Close the outer end of an aircraft's left wing with a tip that sheds air cleanly; 40 a year are needed. The wing ends 1,320 mm from the centre line with a chord of 222 mm and 1 mm skins, and the hangar allows 1,650 mm. Measured forward from the trailing edge and up from the chord line, a 20 mm spar tube ends flush with the skins at 158 and 7 mm. The rear 66 mm of the chord is an aileron that swings 20 degrees each way right beside the joint and must stay free. Air load on a tip of ordinary size is about 25 N at 3.8 g.

A tip curves in every direction and must be hollow to be light. Sintered PA12 makes that in one piece, with no mould to pay for from 40 parts a year.

The tip adds 155 mm and ends 1,475 mm out. The chord shrinks from 222 to 10 mm, while the trailing edge sweeps forward by 45 mm and the section rises by 22 mm. The wall is about 1.3 mm on top and below, but along the swept leading edge it thins to about 0.7 mm where the hollow ends. That is still enough for 25 N spread over the surface, which is only about 1 kPa. The last 33 mm are solid.

A spigot 10 mm deep slides between the wing skins with a glue gap and lines the joint up from inside. It stops 66.5 mm from the trailing edge, so the aileron never meets it; behind that point a plain 2 mm end wall faces the aileron. A 20.2 mm hole takes the spar's end, which carries the load in.

Two slots through the spigot, 58 x 12 and 34 x 14 mm, open the hollow, so that loose powder comes out after printing.

CAD program (FreeCAD, mm):

```python
"""Left wing tip."""

import math
import FreeCAD as App
import Part
from FreeCAD import Vector

GLUE = 0.1
WING_UPPER = (9.5, 0.4, 0.6, ((0.82, 0.115), (1, 0.055)))
WING_LOWER = (2, 0.84, 0.93, ((1, 0.03),))  # flat bottom
WING_FOIL = (WING_UPPER, WING_LOWER)
EDGE = 1.2  # half the trailing edge
SKIN = 1
ROOT_X, BOOM_X, TIP_X = 168, 528, 1320
CHORDS = ((ROOT_X, 322), (BOOM_X, 305), (TIP_X, 222))
TIP_ROWS = ((TIP_X, 0, 222, 0), (1350, 0, 213, 0), (1380, 2, 190, 3), (1410, 7, 153, 8), (1440, 18, 102, 14), (1462, 32, 50, 19), (1475, 45, 10, 22))  # x, trailing edge, chord, rise
PLUG = 10
SPAR = (158, 7, 20)  # y, z, diameter
AILERON_HINGE = 66
FLAP_GAP = 0.5


def tan(degrees):
    return math.tan(math.radians(degrees))


def bezier(poles, t):
    while len(poles) > 1:
        poles = [tuple(u + (v - u) * t for u, v in zip(a, b)) for a, b in zip(poles, poles[1:])]
    return poles[0]


def between(rows, at):
    """The row at any station, on curves that pass through the given rows and never overshoot them."""
    rates = [[(v - u) / (b[0] - a[0]) for u, v in zip(a, b)] for a, b in zip(rows, rows[1:])]
    slopes = [rates[0], *([2 * p * q / (p + q) if p * q > 0 else 0 for p, q in zip(a, b)] for a, b in zip(rates, rates[1:])), rates[-1]]
    k = min(max(sum(row[0] <= at for row in rows) - 1, 0), len(rows) - 2)
    step = rows[k + 1][0] - rows[k][0]
    return bezier([rows[k], [v + s * step / 3 for v, s in zip(rows[k], slopes[k])], [v - s * step / 3 for v, s in zip(rows[k + 1], slopes[k + 1])], rows[k + 1]], (at - rows[k][0]) / step)


def stations(start, end, count):
    return [start + (end - start) * k / count for k in range(count + 1)]


def chord_at(x):
    (x0, c0), (x1, c1) = CHORDS[:2] if x < BOOM_X else CHORDS[1:]
    return c0 + (c1 - c0) * (x - x0) / (x1 - x0)


def wedge(half, y, inset=0):
    """Height of the straight rear part of an aerofoil half."""
    return EDGE + y * tan(half[0]) - inset / math.cos(math.radians(half[0]))


def nose_poles(half, chord):
    _, knee, handle, poles = half
    return [*((f * chord, wedge(half, f * chord)) for f in (knee, handle)), *((y * chord, z * chord + EDGE * (y < 1)) for y, z in poles), (chord, 0)]


def spline(points, start, end):
    """A smooth cubic through evenly timed points, with the given velocities at its ends."""
    last = len(points) - 1
    speeds = [start, *(Vector() for _ in points[1:-1]), end]
    for _ in range(50):  # settles far below any tolerance
        for k in range(1, last):
            speeds[k] = ((points[k + 1] - points[k - 1]) * 3 - speeds[k - 1] - speeds[k + 1]) * 0.25
    poles = [points[0], points[0] + start * (1 / 3)]
    for k in range(1, last):
        poles.append(points[k] * 2 - points[k + 1] + (speeds[k] * 2 + speeds[k + 1]) * (1 / 3))
    poles += [points[-1] - end * (1 / 3), points[-1]]
    curve = Part.BSplineCurve()
    curve.buildFromPolesMultsKnots(poles, [4] + [1] * (last - 1) + [4], [float(k) for k in range(last + 1)], False, 3)
    return curve


def foil_side(half, chord, spot, inset=0, aft=0):
    """One half as a line and a curve, from aft to the nose; spot puts a y and a height into space."""
    poles, points, ways = nose_poles(half, chord), [], []
    speeds = [(b[0] - a[0], b[1] - a[1]) for a, b in zip(poles, poles[1:])]
    for t in stations(0, 1, 10):
        (y, z), (dy, dz) = bezier(poles, t), bezier(speeds, t)
        points.append(spot(y + inset * dz / math.hypot(dy, dz), z - inset * dy / math.hypot(dy, dz)))
        ways.append((spot(dy, dz) - spot(0, 0)).normalize())
    start = ways[0] * (1.5 * (points[1] - points[0]).Length - 0.5 * (points[2] - points[1]).Length)
    end = ways[-1] * (points[-1] - points[-2]).Length
    return [Part.LineSegment(spot(aft, wedge(half, aft, inset)), points[0]), spline(points, start, end)]


def foil(kind, chord, at, inset=0, aft=0):
    """A whole section in the yz plane of a place."""
    upper, lower = (foil_side(half, chord, lambda y, z: at + Vector(0, y, up * z), inset, aft) for half, up in zip(kind, (1, -1)))
    back = Part.LineSegment(lower[0].StartPoint, upper[0].StartPoint)
    return Part.Wire([curve.toShape() for curve in (*upper, *lower[::-1], back)])


def rib_face(kind, chord, aft, x):
    """A rib's outline at a station."""
    return Part.Face(foil(kind, chord, Vector(x, 0, 0), SKIN + GLUE, aft))


def loft(sections):
    return Part.makeLoft(sections, True, False, False, 8)


def slot(x, y, z, length, height, depth):
    """A round-ended bar, long in y, that runs along x from its centre point."""
    r = height / 2
    a, b = y - length / 2 + r, y + length / 2 - r
    outline = Part.Wire([
        Part.LineSegment(Vector(x, a, z - r), Vector(x, b, z - r)).toShape(),
        Part.Arc(Vector(x, b, z - r), Vector(x, b + r, z), Vector(x, b, z + r)).toShape(),
        Part.LineSegment(Vector(x, b, z + r), Vector(x, a, z + r)).toShape(),
        Part.Arc(Vector(x, a, z + r), Vector(x, a - r, z), Vector(x, a, z - r)).toShape(),
    ])
    return Part.Face(outline).extrude(Vector(depth, 0, 0))


def make_right_wing_tip():
    def section(x, inset=0):
        _, y, chord, rise = between(TIP_ROWS, x)
        return foil(WING_FOIL, chord, Vector(x, y, rise), inset, 12 * inset)

    tip = loft([section(x) for x in stations(TIP_X, TIP_ROWS[-1][0], 12)])
    plug = rib_face(WING_FOIL, chord_at(TIP_X), AILERON_HINGE + FLAP_GAP, TIP_X).extrude(Vector(-PLUG, 0, 0))
    tip = tip.fuse(plug)
    tip = tip.cut(loft([section(x, 1.3) for x in stations(TIP_X + 2, TIP_X + 122, 8)]))
    x, depth = TIP_X - PLUG, PLUG + 3
    tip = tip.cut(Part.makeCylinder(SPAR[2] / 2 + GLUE, depth, Vector(x, SPAR[0], SPAR[1]), Vector(1, 0, 0)))
    tip = tip.cut(slot(x, 112, 6, 58, 12, depth))
    return tip.cut(slot(x, 190, 5, 34, 14, depth))


piece = make_right_wing_tip()

result = piece.mirror(Vector(0, 0, 0), Vector(1, 0, 0))
Part.show(result)
```
